This is the contact between a winding's lead and the customer's wire, eight in each transformer, 240,000 a year.

Datum: the screw's axis, at the contact's underside; x points outward. An M3.5 screw with a 7 mm head clamps lugs up to 8 mm wide onto it, at up to 0.8 N m, and presses it on a brass insert with a 6.4 mm head. The plastic deck lies 0.15 mm lower and is 3 mm thick. It has a slot 5.3 mm wide and 1.1 mm long, centred at x = -5.6 and open below; the slot's upper front edge is bevelled by 0.6 mm to clear a bend. The contact must not turn or lift when the screw is loosened.

The lead, solid copper up to 1.54 mm thick, comes up from below and is hooked and soldered at about x = 6.4, 5.2 mm down. It brings 6.25 A. A wire may pull with 50 N. Still air, 105 °C, some condensation.

At this number a progressive die is the obvious way, and brass C260 stamps, bends and solders well. Tin keeps the contact faces sound in damp air. The strip is 0.8 mm thick.

The plate is 8 mm wide with a 3.9 mm hole. Behind it a 5 mm tang bends down through the slot and stops the plate turning: 0.8 N m at 5.6 mm is 143 N if the tang takes it all. Its end is forked into two prongs, 1.3 mm wide. After insertion a wedge spreads each by 1.5 mm under the deck, so the plate can't lift.

In front a solder tab bends down by 80°. Its neck is 2.4 x 0.8 mm, which gives 3.3 A/mm² and carries little heat into the plate during soldering. It widens to 3.8 mm round a 2 mm eye, through which the lead is hooked before it is soldered. The bends have a 1 mm inside radius.

CAD program (CadQuery, mm):

```python
"""Terminal. As staked; it is stamped with no splay."""

from math import cos, radians, sin
import cadquery as cq

PLATE_T = 0.8
PLATE_W = 8
PLATE_FLAT = 4.2
PLATE_BEND_R = 1
TAB_W, TAB_L, TAB_ANGLE = 2.4, 6.4, 80
EYE_W, EYE_HOLE, EYE_CHAMFER = 3.8, 2, 1.1  # the lead is hooked through it
TANG_W = 5
TANG_L = 4.4
PRONG_W, PRONG_L, SPLAY = 1.3, 2.5, 1.5  # the tang's forked end, which a wedge spreads under the seat
PLATE_HOLE = 3.9  # ISO 273 clearance for M3.5
EYE_X = TAB_L - EYE_W / 2
TAB_ROOT = (PLATE_FLAT + PLATE_BEND_R * sin(radians(TAB_ANGLE)), 0, PLATE_BEND_R * (cos(radians(TAB_ANGLE)) - 1))
TAB = cq.Plane(
    origin=TAB_ROOT,
    xDir=(cos(radians(TAB_ANGLE)), 0, -sin(radians(TAB_ANGLE))),
    normal=(sin(radians(TAB_ANGLE)), 0, cos(radians(TAB_ANGLE))),
)  # x runs down the tab's inner face
TANG = cq.Plane(origin=(-PLATE_FLAT - PLATE_BEND_R, 0, -PLATE_BEND_R), xDir=(0, 0, -1), normal=(-1, 0, 0))


def tab_flank():
    """Half of the solder tab, as half widths and lengths from its bend."""
    neck, eye, shoulder = TAB_W / 2, EYE_W / 2, TAB_L - EYE_W + EYE_CHAMFER
    return [(neck, 0), (neck, shoulder - eye + neck), (eye, shoulder), (eye, TAB_L - EYE_CHAMFER), (eye - EYE_CHAMFER, TAB_L)]


def tang_flank(splay):
    """Half of the forked tang, likewise."""
    outer, inner, fork = TANG_W / 2, TANG_W / 2 - PRONG_W, TANG_L - PRONG_L
    return [(outer, 0), (outer, fork), (outer + splay, TANG_L), (inner + splay, TANG_L), (inner, fork)]


def outline(flank):
    """Both halves of a leg, with x along it."""
    return [(along, -across) for across, along in flank] + [(along, across) for across, along in reversed(flank)]


splay = SPLAY

plate = (
    cq.Workplane("XY")
    .rect(2 * PLATE_FLAT, PLATE_W)
    .circle(PLATE_HOLE / 2)
    .extrude(PLATE_T)
)

tab_bend = (
    cq.Workplane("YZ", origin=(PLATE_FLAT, 0, 0))
    .moveTo(0, PLATE_T / 2)
    .rect(TAB_W, PLATE_T)
    .revolve(TAB_ANGLE, (0, -PLATE_BEND_R, 0), (1, -PLATE_BEND_R, 0))
)
tab = (
    cq.Workplane(TAB)
    .polyline(outline(tab_flank()))
    .close()
    .moveTo(EYE_X, 0)
    .circle(EYE_HOLE / 2)
    .extrude(PLATE_T)
)

tang_bend = (
    cq.Workplane("YZ", origin=(-PLATE_FLAT, 0, 0))
    .moveTo(0, PLATE_T / 2)
    .rect(TANG_W, PLATE_T)
    .revolve(90, (0, -PLATE_BEND_R, 0), (-1, -PLATE_BEND_R, 0))
)
tang = cq.Workplane(TANG).polyline(outline(tang_flank(splay))).close().extrude(PLATE_T)

result = plate.union(tab_bend).union(tab).union(tang_bend).union(tang)
```
